- Pierced end plate that keeps a felt silencer in the rear of an air tool and lets the exhaust out.
- Datum: the tool's axis.
- Opening: a 34 mm bore with four rounded corners that reach 18.5 mm from the axis. The felt fills the corners too.
- An inlet pipe, 21 mm across, passes through the middle. Its 23.5 mm shoulder bears on the plate's front face.
- Behind: a retaining ring, inside edge about 15 mm from the axis.
- Knocks of up to 450 N push the shoulder rearward.
- Exhaust needs about 40 mm² open, between shoulder and ring.
- Damp, oily air, outdoors at times.
- 6,000 a year.

A flat plate with many holes is press work: DC01 sheet, blanked and pierced in one tool, then blackened.

The outline is a bulged square, 32.9 mm across, whose corners reach 18.3 mm. A round plate would leave the felt bare there. The 21.2 mm centre hole clears the pipe and still gives its shoulder a rim to bear on.

Sixteen 2 mm holes on a 13.5 mm radius fit between shoulder and ring. They give 50 mm², less what the ring's ears cover. The webs between them are 3.3 mm and the rims 1.9 mm or more, no narrower than the sheet is thick, so they pierce cleanly.

Thickness follows from the knocks. The load acts about 4 mm inside the ring, and I estimate 100 to 150 MPa in 1.9 mm sheet. The softest DC01 yields at 140 MPa, so this needs a test.

The part in FreeCAD (millimetres):

```python
"""Muffler cap."""

from math import sqrt, radians, cos, sin
import FreeCAD as App
import Part
from FreeCAD import Vector

GRIP = 39.5
GRIP_HALF = GRIP / 2
CROWN_R = 32
CORNER_R = 10
INLET_D = 21
GRILLE_T = 1.9
GRILLE_HALF = 16.45
GRILLE_BORE = INLET_D + 0.2
GRILLE_HOLE_D, GRILLE_HOLE_R, GRILLE_HOLES = 2, 13.5, 16

X_AXIS = Vector(1, 0, 0)


def grip_section(x, half, length):
    inset, centre = GRIP_HALF - half, CROWN_R - GRIP_HALF
    c = (sqrt(2 * (CROWN_R - inset) ** 2 - centre ** 2) - centre) / 2
    corners = [Vector(x, c, -c), Vector(x, c, c), Vector(x, -c, c), Vector(x, -c, -c)]
    crowns = [Vector(x, half, 0), Vector(x, 0, half), Vector(x, -half, 0), Vector(x, 0, -half)]
    arcs = [
        Part.Arc(corners[i], crowns[i], corners[(i + 1) % 4]).toShape()
        for i in range(4)
    ]
    body = Part.Face(Part.Wire(arcs)).extrude(X_AXIS * length)
    corner_edges = [e for e in body.Edges if isinstance(e.Curve, Part.Line)]
    return body.makeFillet(CORNER_R - inset, corner_edges)


holes = [Part.makeCylinder(GRILLE_BORE / 2, GRILLE_T + 2, Vector(-1, 0, 0), X_AXIS)]
for i in range(GRILLE_HOLES):
    angle = radians(360 / GRILLE_HOLES * i)
    pos = Vector(-1, GRILLE_HOLE_R * cos(angle), GRILLE_HOLE_R * sin(angle))
    holes.append(Part.makeCylinder(GRILLE_HOLE_D / 2, GRILLE_T + 2, pos, X_AXIS))

grille = grip_section(0, GRILLE_HALF, GRILLE_T).cut(holes)

result = grille
Part.show(result)
```
